- Keeps the stem of a hand-turned vacuum valve from being screwed out, and is its stop when fully open. The stem has its own seal.
- Datum: end face of the valve's brass side branch. Behind it, the branch is 10.6 mm across for 4 mm, then has an M12 x 1 thread from 4 to 13 mm.
- The stem's 6 mm shank passes out through the nut. Its 8.1 mm shoulder arrives at the datum when the valve is open.
- A knob's hub comes to 6 mm in front of the datum when the valve is shut.
- Load: 1.5 N m on the stem's M7 thread, which pushes on the nut with about 1.1 kN.
- Removed with a spanner to renew the stem's seal.
- Indoor air, 10 to 40 °C. 600 a year.

The stop has to sit in the same place every time, so the nut's floor tightens against the end of the branch, and the stem meets that same face. A stem opened hard drags the nut the way it unscrews, so the M12 thread also gets anaerobic compound, of a grade that a spanner can still break.

The floor is 2 mm thick, which leaves 4 mm to the knob's hub. Its hole is 6.3 mm, 0.15 mm clear of the shank all round. The 8.1 mm shoulder therefore lands on a ring 0.9 mm wide. There 1.1 kN gives about 54 MPa of pressure, and about 22 MPa of shear through the floor. Bending is the most severe: the load acts 1.9 mm inside the 11 mm bore, so the floor's rim carries 1100 x 1.9 / (π x 11) = 60 N mm per mm, or about 91 MPa at 2 mm thick. That is roughly half the 170 MPa at which C360 bar of this size may begin to yield.

The nut is 14 mm long and reaches back over the plain nose to engage about 8 mm of the M12 x 1 thread. The thread stops short of the floor, where an 11 mm bore clears the nose. It is turned from 15 mm hexagon bar in brass C360, so the spanner flats come with the stock, and then nickel plated.

The part in CadQuery (millimetres):

```python
"""Packing nut. Tight on the end of the valve's side branch (the bonnet), it is the stem's open stop; the stem's own O-ring seals.

z = 0 is the nut's outer face, 2 mm in front of the brief's datum; +Z runs back along the branch.
"""

from math import cos, radians, tan
import cadquery as cq

BONNET_M = 12
PITCH = 1
STEM_HOLE = 6.3
NUT_AF, NUT_L, NUT_FLOOR, NUT_TAP = 15, 14, 2, 10.5


def hex_outline(af, z0, z1):
    """The turned outline that bevels a hexagon's corners at 30 degrees."""
    flat, corner = af / 2 - 0.2, af * 0.6
    bevel = (corner - flat) * tan(radians(30))
    return [(flat, z0), (corner, z0 + bevel), (corner, z1 - bevel), (flat, z1)]


def hexagon(af, height):
    turned = (
        cq.Workplane("XZ")
        .polyline([(0, 0), *hex_outline(af, 0, height), (0, height)])
        .close()
        .revolve(360, (0, 0), (0, 1))
    )
    return (
        cq.Workplane("XY")
        .polygon(6, af / cos(radians(30)))
        .extrude(height)
        .intersect(turned)
    )


result = (
    hexagon(NUT_AF, NUT_L)
    .faces(">Z")
    .workplane(origin=(0, 0, NUT_L))
    .cboreHole(STEM_HOLE, BONNET_M - PITCH, NUT_L - NUT_FLOOR)
    .faces(">Z")
    .workplane(origin=(0, 0, NUT_L))
    .hole(BONNET_M, NUT_TAP)
)
```
